A hardened 10 mm steel rod, the support foot of a welding head, is clamped in a 10.1 mm socket and pressed back into it with up to 260 N at every weld. A stop on the rod must rest against the socket's flat front face, keep the set length if the clamp slips, and let a fitter move it along the rod. A 62 mm rubber boot runs beside it, its axis parallel to the rod and 42 mm away; spatter falls on everything, and 400 are needed a year.

From the rod's axis to the boot there are 42 - 31 = 11 mm, so a 21 mm collar clears the rubber by 0.5 mm. I turn it from free-cutting steel, 11 mm long with a 10.1 mm bore. The wide end bears on the socket, and the other end steps down to a 14 mm neck.

One M4 set screw grips the rod, which makes the collar easy to shift. The wall gives it 5.4 mm of thread, so a 5 mm screw sits below the surface and cannot touch the boot. Tightened to 1.5 N m, it presses with about 1.5 / (0.2 x 0.004) = 1.9 kN. Friction of 0.15 at the screw's point and at the opposite side of the bore then holds about 560 N, twice the load.

The model, in CadQuery:

```python
"""Foot collar."""

import cadquery as cq

LEAD_IN = 0.5

FOOT_D = 10
COLLAR_D, COLLAR_L, COLLAR_NECK = 21, 11, 2
NECK_D = 14
BORE_D = FOOT_D + 0.1
THREAD_D, THREAD_L = 4, 6.5

# (radius, y) corners of the half section
section = [
    (BORE_D / 2, 0),
    (NECK_D / 2 - LEAD_IN, 0),
    (NECK_D / 2, LEAD_IN),
    (NECK_D / 2, COLLAR_NECK),
    (COLLAR_D / 2 - 1, COLLAR_NECK),
    (COLLAR_D / 2, COLLAR_NECK + 1),
    (COLLAR_D / 2, COLLAR_L - LEAD_IN),
    (COLLAR_D / 2 - LEAD_IN, COLLAR_L),
    (BORE_D / 2, COLLAR_L),
]
collar = cq.Workplane("XY").polyline(section).close().revolve(360, (0, 0, 0), (0, 1, 0))

# tapped hole through one wall, at the thread's full diameter
tapped = (
    cq.Workplane("XY", origin=(0, (COLLAR_L + COLLAR_NECK) / 2, -COLLAR_D / 2))
    .circle(THREAD_D / 2)
    .extrude(THREAD_L)
)

result = collar.cut(tapped)
```
